Four of these pull the two covers of an air cylinder onto its tube; that makes 48,000 a year.
- Datum: the rod's mid-length. The nuts' inner ends bear on the covers 51.5 mm to each side.
- Each nut is tapped M8x1.25 for 18.5 mm from its inner end. A mounting screw enters from outside and needs at least 8 mm of that thread.
- The rod passes 8.5 mm holes in the covers. Its axis lies 39.6 mm from that of a 68 mm tube.
- Tightening gives 3.75 kN; a badly seated mounting screw may raise it to 5.6 kN.
- Indoor workshop air, some damp.

The rod may take at most 10.5 mm of each nut's thread. I give it 8 mm, one diameter, which sets the length at 103 + 16 = 119 mm and leaves 10.5 mm for the screw.

C45 wire is drawn to 7.14 mm, about the pitch diameter of M8, so rolling raises the thread from the plain wire and nothing is turned. Each thread is 9 mm long, 1 mm more than the nut covers. At 5.6 kN the thread's 36.6 mm² carries 153 MPa, well within drawn C45. Zinc plating keeps off rust.

CAD program (FreeCAD, mm):

```python
"""Tie rod."""

import FreeCAD as App
import Part
from FreeCAD import Vector

TUBE_L = 91
TIE_D = 7.14
TIE_M = 8
TIE_NUT_Z = 6
TIE_ENGAGED = 8
TIE_L = TUBE_L + 2 * (TIE_NUT_Z + TIE_ENGAGED)
TIE_THREAD_L = TIE_ENGAGED + 1

rod = Part.makeCylinder(TIE_D / 2, TIE_L, Vector(0, 0, -TIE_L / 2))
threads = [
    Part.makeCylinder(TIE_M / 2, TIE_THREAD_L, Vector(0, 0, z))
    for z in (-TIE_L / 2, TIE_L / 2 - TIE_THREAD_L)  # rolled threads
]
rod = rod.multiFuse(threads).removeSplitter()

result = rod
Part.show(result)
```
